- Last gear in the arm of a pool robot. It turns an axle that carries a roller on one side of the arm and a brush on the other.
- Datum: inside face of the gear case's inner wall; distances run outward.
- The opposite wall's inside face is at 15. Both walls are 2.5 mm thick with 16.3 mm bores on the axis.
- Mating gear: 22 teeth, module 2, 20°, centre 44 mm away, face from 3.5 to 11.5. Ratio 1:1.
- The case leaves a radius of 24.8 mm round the axis.
- Axle: 8 mm hexagon, passing right through.
- The end faces of the roller's and brush's hubs stand at -7.8 and 17.8 and are clamped toward each other through this part.
- 0.5 N m at 123 rpm; 2.4 N m if the brush jams.
- Flooded with pool water, no grease. 40,000 a year.

A jam sets the strength: 2.4 N m at a 22 mm pitch radius is 109 N on a tooth. Over 8 mm of face at module 2, with a form factor of 0.33, that is about 20 MPa, which moulded acetal carries. It also runs in water without grease, so the journals are part of the gear.

The journals taper from about 16 mm to 15.7 at their ends, for draft, and run in the case's walls. They fill the space between the two hubs, so the clamping force passes straight through. Shoulders of 17.6 mm leave 0.3 mm of end play at each wall.

The hexagon grips the axle over the width of the teeth only. Round reliefs of 9.8 mm on each side let the axle slide through. Recesses 2.6 mm deep leave a 2.8 mm web and a thin rim, so thick sections don't sink and spoil the teeth.

The part in CadQuery (millimetres):

```python
"""Brush gear. z runs outward along its axis; the datum, the inside face of the case's inner wall, lies at z = 127.5."""

import math
import cadquery as cq

DRAFT = 0.6
LEAN = math.tan(math.radians(DRAFT))
THIN_BLEND = 1.2
MODULE, GEAR_W, GEAR_RECESS, BACKLASH = 2, 8, 2.6, 0.3
BRUSH_TEETH = 22
ARM_GEAR_X = 131
ARM_X = 125
ARM_JOINT = 142.5
JOURNAL_D = 16
FRONT_BARREL = (12, 118)
EDGE_BARREL = (147, 205)
HUB_NOSE = 1.7
AXLE_AF = 8


def post(root, tip, d):
    """A drafted post along the axis, d across at its tip."""
    length = abs(tip - root)
    way = cq.Vector(0, 0, 1 if tip > root else -1)
    return cq.Solid.makeCone(d / 2 + length * LEAN, d / 2, length, cq.Vector(0, 0, root), way)


def gear_outline(teeth, z, addendum=1, dedendum=1.25, backlash=BACKLASH):
    """Involute teeth of 20 degrees, the first on +x."""
    pitch = MODULE * teeth / 2
    base, tip, root = pitch * math.cos(math.radians(20)), pitch + addendum * MODULE, pitch - dedendum * MODULE

    def involute(r):
        a = math.acos(min(base / r, 1))
        return math.tan(a) - a

    def half(r):
        return (math.pi * MODULE - backlash) / (4 * pitch) + involute(pitch) - involute(r)

    def at(r, k, s):
        a = 2 * math.pi * k / teeth + s * half(r)
        return (r * math.cos(a), r * math.sin(a))

    start = max(base, root + 0.5)
    radii = [root] + [start + (tip - start) * k / 3 for k in range(4)]
    outline = cq.Workplane("XY", origin=(0, 0, z)).moveTo(*at(root, 0, -1))
    for k in range(teeth):
        outline = (
            outline.spline([at(r, k, -1) for r in radii[1:]], includeCurrent=True)
            .lineTo(*at(tip, k, 1))
            .spline([at(r, k, 1) for r in radii[-2::-1]], includeCurrent=True)
            .lineTo(*at(root, k + 1, -1))
        )
    return outline.close()


def hexagon(flats, z0, z1):
    """It has those flats at z0 and narrows toward z1."""
    end_flats = flats - 2 * abs(z1 - z0) * LEAN
    return (
        cq.Workplane("XY", origin=(0, 0, z0))
        .polygon(6, 2 * flats / math.sqrt(3))
        .workplane(offset=z1 - z0)
        .polygon(6, 2 * end_flats / math.sqrt(3))
        .loft(ruled=True)
    )


def gear_blank(teeth, z):
    """Teeth on a thin rim, with a web in the middle."""
    blank = gear_outline(teeth, z).extrude(GEAR_W)
    for face in (z, z + GEAR_W - GEAR_RECESS):
        recess = (
            cq.Workplane("XY", origin=(0, 0, face))
            .circle(MODULE * (teeth / 2 - 1.25) - 2.6)
            .extrude(GEAR_RECESS)
        )
        blank = blank.cut(recess)
    return blank


def journalled_gear(teeth, start, end):
    """A gear of the arm, with a shouldered journal on each side."""
    mid = ARM_GEAR_X + GEAR_W / 2
    gear = gear_blank(teeth, ARM_GEAR_X)
    for z in (ARM_X + 2.8, ARM_JOINT - 0.3):
        gear = gear.union(post(mid, z, JOURNAL_D + 1.6))
    for z in (start, end):
        gear = gear.union(post(mid, z, JOURNAL_D - 0.3))
    return (
        gear.edges("%CIRCLE")
        .filter(lambda e: e.radius() < JOURNAL_D / 2 + 2 and abs(e.Center().z - mid) < GEAR_W / 2 - GEAR_RECESS + 0.01)
        .fillet(THIN_BLEND)
    )


# A short hexagon that grips the axle, with a cored relief from each end.
z0, z1 = ARM_GEAR_X, ARM_GEAR_X + GEAR_W
result = (
    journalled_gear(BRUSH_TEETH, FRONT_BARREL[1] + HUB_NOSE, EDGE_BARREL[0] - HUB_NOSE)
    .cut(hexagon(AXLE_AF + 0.15 + 0.15, z0 - 1, z1 + 1))
    .cut(post(z0 - 30, z0, 9.8))
    .cut(post(z1 + 30, z1, 9.8))
)
```
